- Function: carries a roll of adhesive tape and turns with it on a fixed steel axle, against a light brake.
- Roll: card core 76.2 inside, 80 wide, 0.7 kg. Pushed on and pulled off by hand with under 35 N; must not slip at a drag of 150 N mm.
- Datum: the drum's inner end, z outward along the axle.
- At z = 0 a metal flange is fixed with three M4 screws on a 62 circle, coming from behind.
- Axle: 12 across up to z = 62.5, then an M8 thread up to z = 99.
- A washer, 28 across, bears on the drum at z = 65. A spring on it presses with about 14 N toward the flange and the felt brake behind it.
- The spring's knob has a rim 36 across that starts at z = 91 and moves inward when tightened.
- No grease near the samples.
- 150 a year.

Acetal runs dry on a steel axle, which answers the ban on grease, and it turns and taps well. The drum is turned from rod.

Its diameter of 75.8 mm leaves 0.4 mm in the core, and a 2 mm chamfer leads the card on. Two M8 threads on one side, at 20 and 55 mm, take spring plungers. At 10 N each they push the core against the drum's far side. With friction of 0.2 that holds 2 x 20 x 0.2 x 38 = 304 N mm, twice the drag.

The length of 90 mm carries the whole 80 mm roll. The bore is 12.2 mm. From 65 mm outward it opens to 50 mm, which makes the washer's seat and lets the knob's rim move in. The seat lies 2.5 mm beyond the axle's shoulder, so the washer can still follow when the felt wears. Three M4 threads in the inner end, 11.5 mm deep, hold the flange.

The model, in FreeCAD:

```python
"""Supply drum."""

import FreeCAD as App
import Part
from FreeCAD import Vector
from math import cos, radians, sin, tan

X, Z = Vector(1, 0, 0), Vector(0, 0, 1)
DRUM_D = 75.8
DRUM_L = 90
DRUM_BORE_L = 65
AXLE_D = 12
DISC_T = 6
PLUNGER_L = 16
PITCH = {4: 0.7, 8: 1.25}


def ring(radius, count, start=45):
    angles = [radians(start + k * 360 / count) for k in range(count)]
    return [Vector(radius * cos(a), radius * sin(a), 0) for a in angles]


def rod(d, low, high):
    return Part.makeCylinder(d / 2, high - low, Vector(0, 0, low))


def bore(shape, point, into, d, depth):
    # start 1 mm outside the surface for a clean cut
    return shape.cut(Part.makeCylinder(d / 2, depth + 1, point - into, into))


def drill(shape, point, into, d, depth):
    shape = bore(shape, point, into, d, depth)
    return shape.cut(Part.makeCone(d / 2, 0, d / 2 / tan(radians(59)), point + into * depth, into))


def tap(shape, point, into, m, depth):
    """A blind thread, with the tap drill's hole and point below it."""
    shape = bore(shape, point, into, m, depth)
    return drill(shape, point, into, m - PITCH[m], depth + 3 * PITCH[m])


PLUNGERS = [Vector(-DRUM_D / 2, 0, z) for z in (20, 55)]
DISC_SCREWS = ring(31, 3, 0)
DISC_SCREW_L = 16

drum = rod(DRUM_D, 0, DRUM_L)
top_edge = [e for e in drum.Edges if e.CenterOfMass.z > DRUM_L - 0.01]
drum = drum.makeChamfer(2, top_edge)  # lead-in for the tape core
for point in PLUNGERS:
    drum = tap(drum, point, X, 8, PLUNGER_L + 2)
drum = drum.cut(rod(AXLE_D + 0.2, 0, DRUM_L))
drum = drum.cut(rod(50, DRUM_BORE_L, DRUM_L))
for point in DISC_SCREWS:
    drum = tap(drum, point, Z, 4, DISC_SCREW_L - DISC_T + 1.5)

result = drum
Part.show(result)
```
